A cabinet of about 370 kg is rolled the last metres to its place. At each corner, this part joins a swivel castor to the frame above.

- Datum: the frame's outer corner. A post stands on the first 50 mm both ways. From there, rails with flat undersides 50 mm wide run along both outer edges.
- The castor's plate is 100 x 85 mm, centred 91 mm along one side and 43 mm along the other. Its four M8 screws stand 80 x 60 mm apart and reach 9 mm above the plate.
- On uneven ground two diagonal castors can carry everything, 185 kg each. The wheel touches the ground 38 mm from the swivel axis, in any direction.
- The floor sheet leaves a corner of 156 x 102 mm free.
- Wet ground, splashes and road salt from the lorry.
- 480 a year. Left and right corners are mirrored; one part for all is preferred.

Three of the castor's four screws come up wholly or partly under a rail, where no nut fits. So the pad itself is threaded: four M8 holes through 10 mm of mild steel. The screws' 9 mm of thread is longer than their diameter and ends inside the plate.

At 150 x 96 mm the pad covers the whole castor plate and leaves 6 mm to the floor sheet on both sides. It also reaches under post and both rails, so it can be welded to all three and ties the corner together.

The wheel can swing to 43 + 38 = 81 mm from the edge, 31 mm beyond the rail. The pad then bends by 1.8 kN x 31 mm over a section of 150 x 10 mm, about 22 MPa, which is low for this steel.

The holes go right through, so the pad can be turned over, and one part serves left and right corners. It is laser-cut, drilled and tapped, then hot-dipped with the frame, with the threads masked.

The part in build123d (millimetres):

```python
"""Castor pad."""

from build123d import *

FRAME_X, FRAME_Y = 461, 571  # half sizes over the posts
PAD_L, PAD_W, PAD_T = 150, 96, 10
CASTOR_X = 370
CASTOR_Y = 528
CASTOR_HOLES = (80, 60)
CORNERS = [(-1, -1), (1, -1), (1, 1), (-1, 1)]


def four(across, along, u=0, v=0):
    return [(u + a * across / 2, v + b * along / 2) for a, b in CORNERS]


PAD_HOLES = four(*CASTOR_HOLES, FRAME_X - CASTOR_X, FRAME_Y - CASTOR_Y)

with BuildPart() as pad:
    Box(PAD_L, PAD_W, PAD_T, align=(Align.MIN, Align.MIN, Align.CENTER))
    with Locations(*PAD_HOLES):
        Hole(4)  # M8

result = pad.part
```
